- Cross wall inside a cargo drone's frame. It carries the front bearing of the main drive shaft. 36 a year.
- Datum: the shaft's axis; x across, heights up.
- Room: 115 mm between the side plates, heights -42 to +43.
- Bearing 12 × 28 × 8 mm, put in from the front; 6,000 rpm, under 100 N radial.
- Side plates: M4 screws at heights -30 and +29. Belly plate: M4 at x = ±16. Deck: M3 at x = ±51. All enter at mid-thickness.
- An equipment tray hangs in the deck by its rim. Two M3 screws at x = ±7, height 34, hold it to the front face.
- Two supply leads, 2.5 mm thick, pass at x = -47, height -11, and need 14 mm. None pass at x = +47.
- Signal leads pass at x = ±37, below -25. Their 10 mm plugs are already fitted, so the leads must go in sideways.
- Damp air; every gram counts.

The wall has to hold a bearing, tie four plates together and let cables through.

- **Thickness 10 mm.** The bearing takes 8 mm, which leaves a 2 mm shoulder with a 24 mm bore behind its outer ring. The same thickness gives the M4 edge threads 3 mm of metal on each side.
- **Milled 6061-T6, anodised.** It needs a press seat and threads on all four edges, so a plain cut sheet won't do. The seat and the face holes are cut in one clamping, which keeps them in place to each other.
- **Signal notches.** They are 12 mm wide and open at the bottom, so a lead with its 10 mm plug is laid in. Their upper corners are rounded to 5 mm.
- **Supply holes.** These are closed 14 mm holes, with 3.5 mm left to the side edge. The leads use the one at x = -47; the other only saves 4 g.
- **Cable edges.** The notches and supply holes are rounded to 1 mm on both faces, because square edges can chafe the leads in flight. At the faces this leaves 2.5 mm between a supply hole and the side edge. The corners of the notches' mouths have the same rounding.
- **Lightening.** Two 24 mm holes at x = ±31, height 19 save 24 g. They stay 10 mm clear of the bearing seat.

The part in CadQuery (millimetres):

```python
"""Mid bulkhead, lying flat: the shaft's axis is z, heights run along y, and the front face is at z = 10."""

import cadquery as cq

PITCH = {3: 0.5, 4: 0.7}
PRESS = 0.015  # N6 seats of outer rings
EDGE = 0.5
CABLE_EDGE = 1  # rounding where leads pass, so that they don't chafe
B6001 = (12, 28, 8)
FRAME_HALF = 60
SIDE_T = 2.5
FLOOR = -42
ROOF = 43
INSIDE = FRAME_HALF - SIDE_T
WALL_T = 10
SIDE_SCREWS, DECK_SCREW_X, BELLY_SCREW_X = (-30, 29), 51, 16
POWER_WAY, SIGNAL_WAY = (47, -11, 14), (37, -31, 12)  # x, height, diameter; the signal ways are open below, so that plugged leads are laid in
TRAY_SCREW = (7, 34)


def tapped(at, along, d, depth):
    """A blind tapped hole, with the drill's deeper end and point."""
    drill = d - PITCH[d]
    drill_depth = depth + 2 * PITCH[d]
    hole = (
        cq.Workplane("XZ")
        .polyline([
            (0, 0),
            (d / 2, 0),
            (d / 2, depth),
            (drill / 2, depth),
            (drill / 2, drill_depth),
            (0, drill_depth + 0.3 * drill),
        ])
        .close()
        .revolve(360, (0, 0, 0), (0, 1, 0))
    )
    place = cq.Plane(origin=at, xDir=(0, 0, 1), normal=along)
    return cq.Workplane(obj=hole.val().moved(place.location))


def edge_taps(thick):
    z = thick / 2
    taps = [tapped((s * INSIDE, y, z), (-s, 0, 0), 4, 8.5) for s in (1, -1) for y in SIDE_SCREWS]
    taps += [tapped((s * BELLY_SCREW_X, FLOOR, z), (0, 1, 0), 4, 9) for s in (1, -1)]
    return taps + [tapped((s * DECK_SCREW_X, ROOF, z), (0, -1, 0), 3, 7) for s in (1, -1)]


def is_cable_edge(edge):
    """Of the supply holes and signal notches: the edges on both faces, and the corners of the notches' mouths."""
    near, far = SIGNAL_WAY[0] - SIGNAL_WAY[2] / 2 - 0.01, POWER_WAY[0] + POWER_WAY[2] / 2 + 0.01
    p = edge.Center()
    on_face = min(p.z, WALL_T - p.z) < 0.01
    on_floor = p.y < FLOOR + 0.01
    return near < abs(p.x) < far and p.y < 0 and on_face != on_floor  # on a face or on the floor, not on both


# Plate with the signal notches
x, y, d = SIGNAL_WAY
notches = (
    cq.Workplane("XY")
    .pushPoints([(-x, FLOOR), (x, FLOOR)])
    .rect(d, 2 * (y + d / 2 - FLOOR))
    .extrude(WALL_T)
    .edges("|Z")
    .fillet(5)
)
wall = (
    cq.Workplane("XY")
    .moveTo(0, (FLOOR + ROOF) / 2)
    .rect(2 * INSIDE, ROOF - FLOOR)
    .extrude(WALL_T)
    .cut(notches)
)

# A bearing's seat with a shoulder for its outer ring, and the holes through the wall
_, outside, width = B6001
wall = (
    wall.faces(">Z")
    .workplane(origin=(0, 0, WALL_T))
    .cboreHole(outside - 4, outside - PRESS, width)
    .pushPoints([(s * POWER_WAY[0], POWER_WAY[1]) for s in (1, -1)])
    .hole(POWER_WAY[2])
    .pushPoints([(31, 19), (-31, 19)])
    .hole(24)
    .pushPoints([(s * TRAY_SCREW[0], TRAY_SCREW[1]) for s in (1, -1)])
    .hole(3)
)
wall = wall.edges(cq.selectors.NearestToPointSelector((0, 0, WALL_T))).chamfer(EDGE)

for tap in edge_taps(WALL_T):
    wall = wall.cut(tap)

result = wall.edges().filter(is_cable_edge).fillet(CABLE_EDGE)
```
